- Lets a sliding pin lock a spring drum at the hip of an exoskeleton, at steps of 10 degrees or finer.
- Datum: drum axis, with z = 0 at the gear's output face.
- Hardened 4 mm pin, parallel to the axis at 63 mm radius. Its tip rests at z = 42 and moves 6 mm inward. It must find its place while the drum turns.
- Drum: flange of 121 mm, face at z = 35.3, with twelve M3 threads on a 110 mm circle.
- Bearing: the outer ring, 101.6 mm across, ends at z = 37.85 and must be clamped against the drum. The inner ring, 92.9 mm across, stands still.
- Fixed parts begin at z = 42, but for the mount that carries the inner ring: it runs through the bearing, and from z = 37.85 outward it is 92 mm across.
- The pin carries up to 1,560 N sideways.
- Two a year, indoors.

Forty-eight holes on a 126 mm circle lock every 7.5 degrees and leave 3.75 mm of metal between them. They are 4.5 mm wide with countersunk mouths of 5.5, so a 4 mm pin drops in on the move.

The pin bears on about 3.7 mm of hole. At 1,560 N the contact pressure between its round side and the hole peaks near 665 MPa. Such a contact starts to yield at roughly 1.8 times the yield stress: about 500 MPa for 6061 aluminium, which would dent, and 900 for 7075-T6. So I use 7075, turned and then drilled.

The disc is 5.5 mm thick and ends at z = 41, 1 mm below the fixed parts. A recess 2.35 mm deep takes the bearing's outer ring, and its lip clamps the ring before the disc touches the drum. The 96 mm bore clears the inner ring and, by 2 mm all round, the mount. Twelve countersunk screws keep the face flush.

The part in CadQuery (millimetres):

```python
"""Ratchet disc."""

import cadquery as cq

CLEAR = {3: 3.4, 4: 4.5, 5: 5.5, 6: 6.6}
SINK = {3: 6.72, 4: 8.96, 5: 11.2}  # heads to ISO 10642
LEAD_IN = 0.5
PILOT_PLAY = 0.04
DISC_SEAT = 31.5
THIN_D = 101.6
THIN_W = 6.35
THIN_END = DISC_SEAT + THIN_W
DRUM_BORE = 96
DRUM_END = 35.5
RATCHET_D, RATCHET_END, RATCHET_PCD, RATCHET_HOLES, RATCHET_HOLE, RATCHET_MOUTH = 138, 41, 126, 48, 4.5, 5.5
DRUM_PCD, DRUM_SCREWS = 110, 12

RATCHET_SECTION = [
    ((THIN_D + PILOT_PLAY) / 2, DRUM_END),
    (RATCHET_D / 2, DRUM_END),
    (RATCHET_D / 2, RATCHET_END),
    (DRUM_BORE / 2, RATCHET_END),
    (DRUM_BORE / 2, THIN_END),
    ((THIN_D + PILOT_PLAY) / 2, THIN_END),
]

disc = (
    cq.Workplane("XZ")
    .polyline(RATCHET_SECTION)
    .close()
    .revolve(360, (0, 0, 0), (0, 1, 0))
    .faces("<Z")
    .edges()
    .chamfer(LEAD_IN)
    .faces(">Z")
    .edges(cq.selectors.RadiusNthSelector(-1))
    .chamfer(LEAD_IN)
)

disc = (
    disc.faces(">Z")
    .workplane(origin=(0, 0, RATCHET_END))
    .polarArray(RATCHET_PCD / 2, 0, 360, RATCHET_HOLES)
    .cskHole(RATCHET_HOLE, RATCHET_MOUTH, 90)
    .faces(">Z")
    .workplane(origin=(0, 0, RATCHET_END))
    .polarArray(DRUM_PCD / 2, 0, 360, DRUM_SCREWS)
    .cskHole(CLEAR[3], SINK[3], 90)
)

result = disc
```
